Fourteen cables and hoses rise through the hollow shaft of a slewing gearhead. The shaft turns 170 degrees each way; the lines must not rub on it. This part stands still between them. Datum: the gearhead's underside, on its axis.

- The turning bore is 60 mm and runs from 0 to 152 mm. Above it a wider opening continues to 199 mm, where a turning pipe of 56.3 mm bore begins.
- The bundle needs 50 mm of clear width.
- At the underside the turning shaft is 70 mm across and flush with the fixed case. The case has two M6 threads, 46 mm either side of the axis.
- Square to the line of those threads, a motor comes within 35 mm of the axis, below the underside.
- A rubber plug, 56.3 mm across and 10 mm long, grips the lines at the lower end.
- 120 a year.

A long thin tube with a foot and two ears would waste most of a turned bar, and 120 a year does not pay for a mould. It is therefore printed in PA12, which is tough and slides well. As printed its skin is grainy and would wear the cable jackets, so the sleeve must be vapour-smoothed before the lines go in.

The tube is 58 mm outside and 52 mm inside. That leaves 1 mm all round to the turning bore and room for the 50 mm bundle. It rises 196 mm, which leaves 3 mm to the turning pipe, and its upper inner edge is chamfered 1.5 mm.

The foot is 12 mm deep, with a 56.3 mm socket 10 mm deep for the rubber plug. It is 66 mm across, so it clears the motor by 2 mm. Two ears, 18 mm wide, reach out to the M6 threads. Only their 16 mm pads touch the case; the rest of the foot stays 0.5 mm lower, because the shaft's end face turns right above it.

CAD program (CadQuery, mm):

```python
"""Slew sleeve. z = 0 is the gearhead's underside, which only its two ears touch."""

import cadquery as cq

CLEAR = {3: 3.4, 4: 4.5, 5: 5.5, 6: 6.6, 8: 9, 10: 11, 12: 13.5}  # ISO 273 medium
LEAD = 0.8  # lead-in chamfer
SIDES = (-1, 1)
GEARHEAD_DEPTH = 100
GEARHEAD_TOP = 48
GEARHEAD_BORE = 60
TABLE_T = 24
FOOT_T = 24
PIPE_D = 60.3
PIPE_T = 2
PIPE_BORE = PIPE_D - 2 * PIPE_T
SLEW_ENTRY_L = 10
SLEEVE_R = (26, GEARHEAD_BORE / 2 - 1, 33)  # a nylon sleeve stands still in the turning bore: inside, outside and foot
SLEEVE_FOOT = 12
SLEEVE_L = GEARHEAD_DEPTH + GEARHEAD_TOP + TABLE_T + FOOT_T
SLEEVE_SECTION = [
    (PIPE_BORE / 2, LEAD - SLEEVE_FOOT),
    (PIPE_BORE / 2 + LEAD, -SLEEVE_FOOT),
    (SLEEVE_R[2], -SLEEVE_FOOT),
    (SLEEVE_R[2], -0.5),
    (SLEEVE_R[1], -0.5),
    (SLEEVE_R[1], SLEEVE_L - 0.5),
    (SLEEVE_R[1] - 0.5, SLEEVE_L),
    (SLEEVE_R[0] + 1.5, SLEEVE_L),
    (SLEEVE_R[0], SLEEVE_L - 1.5),
    (SLEEVE_R[0], SLEW_ENTRY_L - SLEEVE_FOOT),
    (PIPE_BORE / 2, SLEW_ENTRY_L - SLEEVE_FOOT),
]
SLEEVE_EAR = 18
SLEEVE_SCREWS = [(0, s * 46) for s in SIDES]

foot = cq.Workplane("XY", origin=(0, 0, -SLEEVE_FOOT))

ears = (
    foot.slot2D(2 * 46 + SLEEVE_EAR, SLEEVE_EAR, 90)
    .extrude(SLEEVE_FOOT - 0.5)
    .cut(foot.circle(SLEEVE_R[1]).extrude(SLEEVE_FOOT))
)
bosses = foot.pushPoints(SLEEVE_SCREWS).circle((SLEEVE_EAR - 2) / 2).extrude(SLEEVE_FOOT)
screw_holes = foot.pushPoints(SLEEVE_SCREWS).circle(CLEAR[6] / 2).extrude(SLEEVE_FOOT)

sleeve = (
    cq.Workplane("XZ")
    .polyline(SLEEVE_SECTION)
    .close()
    .revolve(360, (0, 0), (0, 1))
    .union(ears)
    .union(bosses)
    .cut(screw_holes)
)

result = sleeve
```
